The guard keeps a boat's side away from a ducted thruster on an underwater vehicle; the same piece serves port and starboard, two a year. In a plane that drops 7.6° toward the stern, with x from the hull's centreline and y aft from a crosswise frame tube, its front end enters a 20.5 mm socket along x, open at x 335 and 82 mm deep, with an M5 cross bolt at x 272, square to the plane. Its rear end lies in a 20 mm channel on a side fin, whose axis passes x 296, y 1,230 and slopes 10° inboard going aft, with M5 threads 70 and 160 mm before that point, whose screws lie in the plane and go in from outboard, square to the channel. The duct reaches x 415 and swings within 135 mm of y 213; knocks reach 500 N, vertically at the fin, and salt water is constant.

Socket and channel call for a 20 mm tube, so the guard is one bent length with no welds. It goes 80 mm into the socket, runs outboard to x 440, turns aft on a 100 mm radius, and stays straight to about y 400. Only there, past the swinging duct, does it turn 10° inboard to the fin. Its inner side stands at x 430, which leaves 15 mm to the duct.

The wall is 2 mm, in 316, because paint will be scraped off in use. A vertical knock at the fin goes into the fin and its support. A 500 N blow halfway along is harder: 134 N m over 464 mm³ is 288 MPa if the ends only rest, and half that if they are held stiffly. The tube may therefore bend there, and is replaced by undoing three screws.

The three cross holes are drilled in a jig after bending. All lie in straight lengths, and the tube is then painted.

CAD program (OpenSCAD, mm):

```openscad
// Thruster guard.

$fn = 96;

RAIL_D = 20;
RAIL_WALL = 2;
GUARD = [[255, 0], [440, 0], [440, 410], [296, 1230]];
GUARD_BEND = 100;
GUARD_BOLT_X = 272;
GUARD_SCREWS = [70, 160];
M5_CLEAR = 5.5;

eps = 0.1;
bend_step = 1.875;

// The aft run leans inboard by this angle.
lean = atan2(GUARD[2][0] - GUARD[3][0], GUARD[3][1] - GUARD[2][1]);
run = [-sin(lean), cos(lean)];

// Points and headings along a bend to the left: [x, y, heading].
function arc(centre, from, to) =
    let (steps = ceil((to - from) / bend_step))
    [for (i = [0 : steps])
        let (h = from + (to - from) * i / steps)
        [centre[0] + GUARD_BEND * sin(h), centre[1] - GUARD_BEND * cos(h), h]];

// The guard's axis, made longer at both ends by over.
function axis(over = 0) = [
    [GUARD[0][0] - over, GUARD[0][1], 0],
    each arc(GUARD[1] + GUARD_BEND * [-1, 1], 0, 90),
    each arc(GUARD[2] - GUARD_BEND * [1, tan(lean / 2)], 90, 90 + lean),
    [GUARD[3][0] + run[0] * over, GUARD[3][1] + run[1] * over, 90 + lean]
];

// A round bar along the path.
module sweep(path, r) {
    n = $fn;
    last = len(path) - 1;
    polyhedron(
        points = [for (p = path, i = [0 : n - 1])
            let (t = 360 * i / n)
            [p[0] + r * cos(t) * sin(p[2]), p[1] - r * cos(t) * cos(p[2]), r * sin(t)]],
        faces = [
            [for (i = [n - 1 : -1 : 0]) i],
            for (k = [0 : last - 1], i = [0 : n - 1])
                let (j = (i + 1) % n)
                [k * n + i, k * n + j, (k + 1) * n + j, (k + 1) * n + i],
            [for (i = [0 : n - 1]) last * n + i]
        ],
        convexity = 6
    );
}

// A clearance hole through both walls of the rail, along z.
module clear() {
    cylinder(d = M5_CLEAR, h = RAIL_D + 2, center = true);
}

// The place on the guard's axis that far from its aft end: z points outboard.
module guard_end(back) {
    at = GUARD[3] - run * back;
    translate([at[0], at[1], 0])
        rotate([0, 0, lean])
            rotate([0, 90, 0])
                children();
}

difference() {
    sweep(axis(), RAIL_D / 2);
    sweep(axis(eps), RAIL_D / 2 - RAIL_WALL);

    translate([GUARD_BOLT_X, 0, 0])
        clear();
    for (back = GUARD_SCREWS)
        guard_end(back)
            clear();
}
```
